A robot's turntable needs an end stop that hangs from it and meets a fixed block at either end of its swing.

- Seat: a round-ended pocket 26 × 62 mm and 10 mm deep, facing down, with two M10 threads 36 mm apart in its floor. The pocket's long side lies along the swing.
- It carries a urethane buffer on each side, 30 mm across and 15 high, with an M8 stud 7.5 mm long. Their centres lie 48 mm below the pocket's floor, and their outer faces 23 mm either side of the middle.
- Room: 65 mm below the pocket's floor, and 16 mm from the pocket's centre line toward the turntable's axis.
- A full-speed hit brings 94 J. The buffer takes 16 J; this part takes the rest, at no more than 12 kN. It may be scrapped afterwards.
- Dust and weld spatter. 300 a year.

The part has to bend at a known force, so I choose S235, which yields early and stretches far. It is milled from flat bar.

A foot 25.9 mm wide and 10 high keys into the pocket, so the screws do not take the side load. Their heads sink 4 mm into it. Below the foot hangs a blade 16 mm thick, which puts the buffers' faces at 23 mm. One M8 thread through it takes both studs.

Grooves on both sides thin the blade to an 11 mm neck. It yields at 25.9 × 11² / 4 × 225 / 31.5 = 5.6 kN at the buffer. The remaining 78 J then need about 9 mm of travel at a mean of 8.5 kN. The full 16 mm blade would yield only at about 10 kN, and hardening would carry it past the limit. The grooves end in 6 mm radii, so the bend spreads instead of tearing at a corner. The part is 63 mm long in all and clears what lies below by 2 mm.

The part in FreeCAD (millimetres):

```python
"""Stop tongue, drawn upside down: z = 0 is the face that lies on the pocket's floor, z points down from there, and y runs along the swing."""

import FreeCAD as App
import Part
from FreeCAD import Vector

X, Y, Z = Vector(1, 0, 0), Vector(0, 1, 0), Vector(0, 0, 1)
SIDES = (-1, 1)

STOP_Z = 130
STOP_WIDTH = 26
STOP_PITCH = 36
TONGUE_SEAT, TONGUE_HALF, TONGUE_NECK = 178, 8, 11
STOP_HEIGHT, STOP_FOOT, STOP_GRIP = 63, 10, 6


def slot(a, b, up, width, height):
    """A round-ended body with its floor from a to b."""
    tip = (b - a).normalize() * (width / 2)
    side = up.cross(tip)
    wire = Part.Wire([
        Part.LineSegment(a - side, b - side).toShape(),
        Part.Arc(b - side, b + tip, b + side).toShape(),
        Part.LineSegment(b + side, a + side).toShape(),
        Part.Arc(a + side, a - tip, a - side).toShape(),
    ])
    return Part.Face(wire).extrude(up * height)


post = slot(Vector(0, -STOP_PITCH / 2, 0), Vector(0, STOP_PITCH / 2, 0), Z, STOP_WIDTH - 0.1, STOP_HEIGHT)

for s in SIDES:
    # tongue flank
    y = TONGUE_HALF if s > 0 else -TONGUE_HALF - 30
    post = post.cut(Part.makeBox(STOP_WIDTH, 30, STOP_HEIGHT - STOP_FOOT, Vector(-STOP_WIDTH / 2, y, STOP_FOOT)))

    # counterbored screw hole
    y = s * STOP_PITCH / 2
    post = post.cut(Part.makeCylinder(11 / 2, STOP_FOOT + 0.5, Vector(0, y, -0.5)))
    post = post.cut(Part.makeCylinder(17 / 2, STOP_FOOT - STOP_GRIP, Vector(0, y, STOP_GRIP)))

    # groove beside the neck
    a, b = [Vector(-STOP_WIDTH / 2, s * (TONGUE_NECK / 2 + 6), z) for z in (16.5, 27)]
    post = post.cut(slot(a, b, X, 12, STOP_WIDTH))

# M8 thread through the tongue
post = post.cut(Part.makeCylinder(8 / 2, 2 * TONGUE_HALF + 3, Vector(0, TONGUE_HALF, TONGUE_SEAT - STOP_Z), -Y))

result = post.removeSplitter()
Part.show(result)
```
